- Fixed fin on the right end of a small aircraft's tailplane; it keeps the aircraft straight. No rudder.
- Datum: the tailplane's leading edge at its flat end, on the chord line. The end is 175 mm long, reaching 13 mm above and 7 mm below that line.
- Two M3 screws hold it, 35 and 106 mm behind the datum and 1.5 mm up. They clamp metal bushes, 12 mm across and 8 mm long, that are glued into the fin.
- Side area: at least 0.035 m².
- Side load: 22 N, centred about 117 mm up.
- It comes off for transport and gets knocked.
- 40 a year.

The fin bolts to a flat end, so its inner face is flat and only the outside is cambered. That suits a router: the board lies on its flat side and is cut from above in one setting. Cedar is light, and a knocked edge can be glued and sanded.

The blade is 180 mm long at the tailplane and 112 mm at the top, 253 mm up, with the leading edge swept back 55 mm. With the part that dips 28 mm below, this gives about 0.040 m². The curved foot covers the tailplane's end.

It is 9 mm thick at the root and keeps 1.9 mm at the trailing edge, so that edge does not splinter. The load bends the root with 22 × 117 = 2.6 N m, about 2.7 MPa beside the holes. The grain must run up the blade: cedar bears over 30 MPa along the grain, but only about 1.5 MPa across it.

Those holes are 12.1 mm, for the bushes and their glue. The screws then clamp metal and do not crush the wood.

CAD program (FreeCAD, mm):

```python
"""Right fin.

x points forward, y up and z outward from the flat inner face. The origin is on the tailplane's chord line, 2 mm ahead of the brief's datum.
"""

import math

import FreeCAD as App
import Part
from FreeCAD import Vector

SEAM = 0.09  # added to the blade's thickness
BOND = 0.1  # for glue: a hole is this much wider than its bush
STAB_HALF = 420
FIN_SCREWS_X = (-35, -106)
FIN_SCREW_Z = 1.5
FIN_ROOT, FIN_TIP, FIN_SWEEP, FIN_HEIGHT, FIN_DROP, FIN_LAND = 180, 112, 55, 254, 28, 1.8
FIN_BUSH = (12, 8)
Z = Vector(0, 0, 1)


def spline(points):
    curve = Part.BSplineCurve()
    curve.interpolate(Points=list(points), Parameters=[float(k) for k in range(len(points))])
    return curve.toShape()


class Side:
    """One side of an airfoil, in shares of the chord: a round nose that runs out into a straight line at flat."""

    def __init__(self, sign, nose, slope, flat, tail):
        self.sign = sign
        self.nose = nose
        self.slope = slope
        self.flat = flat
        self.tail = tail

    def height(self, u):
        return self.tail + self.slope * (1 - u) + max(1 - u / self.flat, 0) ** 2 * (self.nose * math.sqrt(u) - self.tail - self.slope)


class Panel:
    """A lifting surface: x forward from the root's leading edge, y along the span, z up from the chord plane."""

    def __init__(self, root, tip, sweep, start, end):
        self.root = root
        self.tip = tip
        self.sweep = sweep
        self.start = start
        self.end = end

    def chord(self, y):
        return self.root + (self.tip - self.root) * y / self.end

    def x(self, u, y):
        return -self.sweep * y / self.end - u * self.chord(y)

    def on(self, side, u, y):
        return Vector(self.x(u, y), y, side.sign * (SEAM + self.chord(y) * side.height(u)))

    def curve(self, side, y, count=16):
        """Points of the curved part of one side, from the nose back."""
        return [self.on(side, side.flat * (k / count) ** 2, y) for k in range(count + 1)]


FIN_SIDE = Side(1, 0.09, 0.065, 0.7, 0)
FIN = Panel(FIN_ROOT, FIN_TIP, FIN_SWEEP, -FIN_DROP, FIN_HEIGHT)
FIN_IN_STAB = Vector(2, STAB_HALF + 0.1, 0)  # only its x is used here: the fin's origin is 2 ahead of the tailplane's leading edge


def fin_outline(z, height):
    """Seen from outside: the right fin, whose own y is up."""

    def nose(y):
        return Vector(FIN.x(0, y) - 0.05, y, z)

    def tail(y):
        return Vector(FIN.x(1, y) + 0.05, y, z)

    def top(shape):
        """The upright edges along the fin's top, from the tail forward."""
        edges = [e for e in shape.Edges if e.BoundBox.ZLength > height / 2 and e.CenterOfMass.y > FIN_HEIGHT - 1.01]
        return sorted(edges, key=lambda e: e.CenterOfMass.x)

    belly = Part.BezierCurve()
    belly.setPoles([nose(4), nose(-26), Vector(-16, -31, z), Vector(-60, -35, z), tail(-7)])
    edges = Part.makePolygon([tail(-7), tail(FIN_HEIGHT - 1), nose(FIN_HEIGHT - 1), nose(4)]).Edges
    outline = Part.Face(Part.Wire([belly.toShape(), *edges])).extrude(Z * height)
    outline = outline.makeFillet(12, [top(outline)[-1]])
    return outline.makeFillet(4, [top(outline)[0]])


FIN_SCREWS_AT = [(x - FIN_IN_STAB.x, FIN_SCREW_Z) for x in FIN_SCREWS_X]

wires = []
for y in (FIN.start - 2, FIN.end + 2):
    curve = [p + Z * FIN_LAND for p in FIN.curve(FIN_SIDE, y)]
    tail = FIN.on(FIN_SIDE, 1, y) + Z * FIN_LAND
    edges = Part.makePolygon([curve[-1], tail, Vector(tail.x, y, 0), Vector(curve[0].x, y, 0), curve[0]]).Edges
    wires.append(Part.Wire([spline(curve), *edges]))

blade = Part.makeLoft(wires, True, True)
blade = blade.common(fin_outline(-1, 20))
for x, y in FIN_SCREWS_AT:
    blade = blade.cut(Part.makeCylinder((FIN_BUSH[0] + BOND) / 2, 22, Vector(x, y, -2)))

result = blade
Part.show(result)
```
